Behind the roller of a robot vacuum, dirt can escape along the floor, and air can leak in under the tunnel's rear wall. One flexible piece should stop both.

From the robot's centre on the floor, y rearward and z up: the roller's axis is at y -44.5, z 19, and its bristles reach 19.9 from it. The mouth of the plastic frame is 142 wide. Its rear edge is at y -22, and behind that the frame offers a flat seat at z 7.5, back to y -15.5. The tunnel's rear wall has its inner face at y -23.4 and ends at z 11.5. The frame comes off downward for cleaning, with this piece on it.

The floor may be wet, gritty or uneven, and the piece must bend over sills. We need 300,000 a year.

The same cross-section serves the whole width, so I extrude it and cut it to length. That needs only a die, and no mould. EPDM stands water and floor cleaners, and bends over sills.

The profile has three arms. A flat foot 1.5 thick takes the glue on the frame's seat, over 6 mm behind the mouth's edge. A ramp runs forward and down and ends 0.2 above the floor, so dirt thrown back by the roller slides up it, and the rubber doesn't drag on a flat floor. A fin rises to z 13, 1.5 above the end of the tunnel's wall, and presses lightly on the wall's lower edge. It closes the path for air, and slips out downward with the frame.

The fin comes closest to the bristles, 1.1 from them while it is free. Once fitted, the wall's edge pushes it 0.3 toward them and its tip about 0.5, so some 0.6 is left to spare. The length is 141.4, which leaves 0.3 at each end of the mouth.

The part in CadQuery (millimetres):

```python
"""Scraper lip."""

import cadquery as cq

THIN = 2
ROLLER = (-44.5, 19)
TUNNEL_R = 21
TUNNEL_FOOT = 11.5
FRAME_Z = 5.5
MOUTH_X = 71
MOUTH_Y = (-64, -22)


def lip_profile():
    """A ramp from the floor, which ends in a fin that lies against the tunnel's rear wall and closes the gap under it."""
    y, z, wall, fin = MOUTH_Y[1], FRAME_Z + THIN, ROLLER[0] + TUNNEL_R, TUNNEL_FOOT + 1.5
    return [(y + 6, z), (y + 6, z + 1.5), (wall + 1.2, z + 1.5), (wall - 0.15, fin), (wall - 0.85, fin), (wall - 0.7, z + 0.9), (y - 5, z - 2), (y - 6.5, z - 2.7), (y - 10, z - 6.9), (y - 9.2, z - 7.3),
            (y - 4.2, z - 3.2), (y - 0.8, z)]


lip = cq.Workplane("YZ").polyline(lip_profile()).close().extrude(MOUTH_X - 0.3, both=True)

result = lip
```
